Former for a mains transformer's windings, which also carries its terminals. Datum: centre of the winding space.

- Core leg through it: 40 x 41 mm. Core windows: 20 to 40 mm each side, 60 mm high.
- Insulators 0.9 mm thick hook 4.6 mm lips over the flanges' outer faces; their inner walls stand at 39 mm.
- Windings: 54 mm long, 15.6 mm deep, plus bulge.
- The core's yoke, 41 mm deep, passes between the terminals from 30 mm up.
- Terminal blocks push down from above, tops of their seats 49 mm up and 27.5 mm out. Pitch 7.5 mm: five poles in front, centred 3.75 mm right; two behind, centred.
- Each pole's snap tongue is 4.6 mm wide, starts 2.6 mm behind the seat's face and catches 10.2 mm down. Between poles is a dovetail: neck 1.8, depth 1.4 mm, 30° flanks.
- Sleeved leads, 2.4 mm, rise at each pole.
- 130 °C insulation class; V0. 10,000 yearly.

Heat, V0 and the pull of the wire lead to glass-filled PA6, injection moulded. The mould halves form the bore and rails; two side slides form the winding space.

The bore clears the leg by 0.9 mm at its ends and 0.4 mm in the middle, which is the draft, with a flared lead-in below. The tube's outside is 43.6 mm wide, leaving 17.2 mm to the insulators for a 15.6 mm build. Flanges 1.8 mm thick stand 54.2 mm apart. Overall they measure 57.8 mm, so the insulators still fit the 60 mm window.

Each rail has a bar 2.4 mm thick and 10 mm high, with pockets behind it for the tongues and open space below for their catches. Dovetail grooves have 0.1 mm of play.

The upper flange has lead slots at the pole pitch, widening from 2.8 to 3.4 mm outward along the slides, with rounded mouths. Small gussets stiffen the flanges.

The part in build123d (millimetres):

```python
"""Bobbin."""

from math import hypot, radians, tan
from build123d import *

DRAFT, BLEND = 0.5, 0.6
LEAN = tan(radians(DRAFT))
STANDING = (Align.CENTER, Align.MIN)
CORE_L = 120
STACK = 41
LEG = CORE_L / 6
BOBBIN_H, FLANGE_X, FLANGE_Y, FLANGE_R, FLANGE_T = 57.8, 38.8, 44, 10, 1.8
BORE_PLAY, BORE_FLARE, BORE_CHAMFER, TUBE_X, TUBE_Y, TUBE_R = 0.9, 0.8, 0.6, 21.8, 22.2, 1.2
FLANGE_Z, CHAMBER = BOBBIN_H / 2, BOBBIN_H - 2 * FLANGE_T
PITCH, SLOTS, SLOT_ROOT, SLOT_MOUTH, FINGER_R = 7.5, 6, 2.8, 3.4, 1.8
RAIL_L, RAIL_Y, RAIL_Z, RAIL_H, RAIL_T, RAIL_END = 76.8, 27.5, 49, 10, 2.4, 1.8
RAIL_BACK = (STACK + BORE_PLAY) / 2
POCKETS, POCKET_W, POCKET_D, RIB_Y = 10, 6.3, 2.8, 24.3
DOVETAIL_NECK, DOVETAIL_D, DOVETAIL_FLANK, DOVETAIL_NOSE, DOVETAIL_PLAY = 1.8, 1.4, 30, 1.5, 0.1
GUSSET_T, GUSSET_H, GUSSET_Y, LIP_ROOM = 1.1, 2.2, 41, 1.2
COVER_LIP = 4.6
IN_POLES, OUT_POLES, IN_X = 5, 2, PITCH / 2
SEAM = 0.4


def row(count):
    """The x of so many poles, slots or ribs at the terminal pitch."""
    return [(i - (count - 1) / 2) * PITCH for i in range(count)]


def both_sides(half):
    """An outline that is symmetric about its upright axis."""
    return [*half, *[(-u, v) for u, v in reversed(half) if u]]


def drafted_box(y, wide, long, start, end, corner=0):
    """A box that narrows by the draft from the height start to the height end."""
    with BuildPart() as box:
        with BuildSketch() as plan:
            Rectangle(wide, long)
            if corner:
                fillet(plan.vertices(), corner)
        extrude(amount=abs(end - start), taper=DRAFT)
    return Location((0, y, start), (0, 180 if end < start else 0, 0)) * box.part


def terminal_rail():
    """The front rail: a bar on ribs, with a pocket behind it for each pole's hook."""
    high = RAIL_Z - FLANGE_Z
    front = RAIL_Y + high * LEAN
    with BuildPart() as rail:
        with BuildSketch(Plane.YZ) as side:
            Polygon((-front, FLANGE_Z), (-RAIL_BACK, FLANGE_Z), (-RAIL_BACK - high * LEAN, RAIL_Z), (-RAIL_Y, RAIL_Z), align=None)
            fillet(side.vertices().group_by(Axis.Y)[-1], BLEND)
        extrude(amount=RAIL_L / 2, both=True)
        with BuildSketch(Plane.XZ):
            Polygon(*both_sides([(RAIL_L / 2, FLANGE_Z), (RAIL_L / 2 - high * LEAN, RAIL_Z)]), align=None)
        extrude(amount=FLANGE_Y, mode=Mode.INTERSECT)
        with GridLocations(PITCH, 0, POCKETS, 1):
            add(drafted_box(RAIL_T + POCKET_D / 2 - RAIL_Y, POCKET_W, POCKET_D, RAIL_Z, FLANGE_Z, BLEND), mode=Mode.SUBTRACT)
        with BuildSketch(Plane.XZ.offset(RIB_Y)), Locations((-RAIL_END, FLANGE_Z)):
            Rectangle(RAIL_L, high - RAIL_H, align=STANDING)  # open under the bar, as far as the end wall
        extrude(amount=front - RIB_Y, mode=Mode.SUBTRACT)
        with BuildSketch(Plane.XZ), Locations((0, FLANGE_Z)), GridLocations(2 * FLANGE_X, 0, 2, 1):
            Rectangle(2 * COVER_LIP, LIP_ROOM, align=STANDING)  # the insulators' lips pass here
        extrude(amount=front, mode=Mode.SUBTRACT)
    return rail.part


def dovetail(play=0):
    """Stands between two poles and slides down a groove in the rail, so that the block neither tips nor shifts"""
    flank = tan(radians(DOVETAIL_FLANK))
    with BuildPart() as key:
        for z, less in ((0, 0), (-RAIL_H, RAIL_H * LEAN), (-RAIL_H - DOVETAIL_NOSE, DOVETAIL_NOSE / 4)):
            with BuildSketch(Plane.XY.offset(z)):
                Polygon(*both_sides([(DOVETAIL_NECK / 2 + (play - less) * hypot(1, flank) + y * flank, y)
                                     for y in (-SEAM, DOVETAIL_D + play - less)]), align=None)
        loft(ruled=True)
    return key.part


def gusset():
    """A rib that runs out on the top flange."""
    root = FLANGE_Z - (FLANGE_Y - RIB_Y) * LEAN
    with BuildPart() as rib:
        with BuildSketch(Plane.YZ):
            Polygon((-TUBE_Y, root), (-TUBE_Y, FLANGE_Z + GUSSET_H), (-GUSSET_Y, root), align=None)
        extrude(amount=GUSSET_T, both=True)
        with BuildSketch():
            Polygon(*both_sides([(GUSSET_T / 2 - (GUSSET_Y - TUBE_Y) * LEAN, -GUSSET_Y), (GUSSET_T / 2, -TUBE_Y)]), align=None)
        extrude(amount=RAIL_Z, mode=Mode.INTERSECT)
    return rib.part


last_rib = FLANGE_X - COVER_LIP - GUSSET_T
with BuildPart() as bobbin:
    with BuildSketch():
        RectangleRounded(2 * FLANGE_X, 2 * FLANGE_Y, FLANGE_R)
    extrude(amount=-FLANGE_Z)
    with BuildSketch() as top:
        RectangleRounded(2 * FLANGE_X, 2 * FLANGE_Y, FLANGE_R)
        with PolarLocations(0, 2), GridLocations(PITCH, 0, SLOTS, 1):  # lead slots
            Polygon(*both_sides([(SLOT_ROOT / 2, TUBE_Y), (SLOT_MOUTH / 2, FLANGE_Y)]), align=None, mode=Mode.SUBTRACT)
        fillet([v for v in top.vertices() if abs(v.Y) > GUSSET_Y and abs(v.X) < SLOTS * PITCH / 2], FINGER_R)
    extrude(amount=FLANGE_Z)
    with BuildSketch(Plane.YZ):  # the flanges thin toward the front and rear
        Polygon(*both_sides([(0, CHAMBER / 2), (FLANGE_Y, CHAMBER / 2 + FLANGE_Y * LEAN),
                             (FLANGE_Y, FLANGE_Z - (FLANGE_Y - RIB_Y) * LEAN), (RIB_Y, FLANGE_Z)]), align=None)
        mirror(about=Plane.XZ)
    extrude(amount=FLANGE_X, dir=(1, 0, 0), both=True, mode=Mode.INTERSECT)
    with BuildSketch() as tube:
        corner = TUBE_X - TUBE_Y * LEAN
        Polygon(*both_sides([(corner, -TUBE_Y), (TUBE_X, 0), (corner, TUBE_Y)]), align=None)
        fillet([v for v in tube.vertices() if abs(v.Y) > TUBE_R], TUBE_R)
    extrude(amount=FLANGE_Z, both=True)
    with PolarLocations(0, 2):  # low walls along the yoke
        add(drafted_box(RAIL_BACK + RAIL_END / 2, 2 * (last_rib + GUSSET_T) - BORE_PLAY, RAIL_END, -FLANGE_Z, -FLANGE_Z - GUSSET_H))
    with Locations(Rot(), Rot(Y=180)), PolarLocations(0, 2), Locations([(x, 0) for x in (-last_rib, *row(POCKETS - 1), last_rib)]):
        add(gusset())
    with PolarLocations(0, 2):
        add(terminal_rail())
    for end in (FLANGE_Z, -FLANGE_Z):  # bore for the EI 120 tongue
        add(drafted_box(0, 2 * LEG + BORE_PLAY, STACK + BORE_PLAY, end, 0), mode=Mode.SUBTRACT)
    for z, flare in ((-FLANGE_Z - GUSSET_H, BORE_FLARE), (BORE_CHAMFER - FLANGE_Z, -FLANGE_T * LEAN)):  # its lead-in
        with BuildSketch(Plane.XY.offset(z)):
            Rectangle(2 * LEG + BORE_PLAY + 4 * flare, STACK + BORE_PLAY + 2 * flare)
    loft(ruled=True, mode=Mode.SUBTRACT)
    for turn, x, poles in ((0, IN_X, IN_POLES), (180, 0, OUT_POLES)):
        with Locations(Rot(Z=turn) * Pos(x, -RAIL_Y, RAIL_Z)), GridLocations(PITCH, 0, poles - 1, 1):
            add(dovetail(DOVETAIL_PLAY), mode=Mode.SUBTRACT)

result = bobbin.part
```
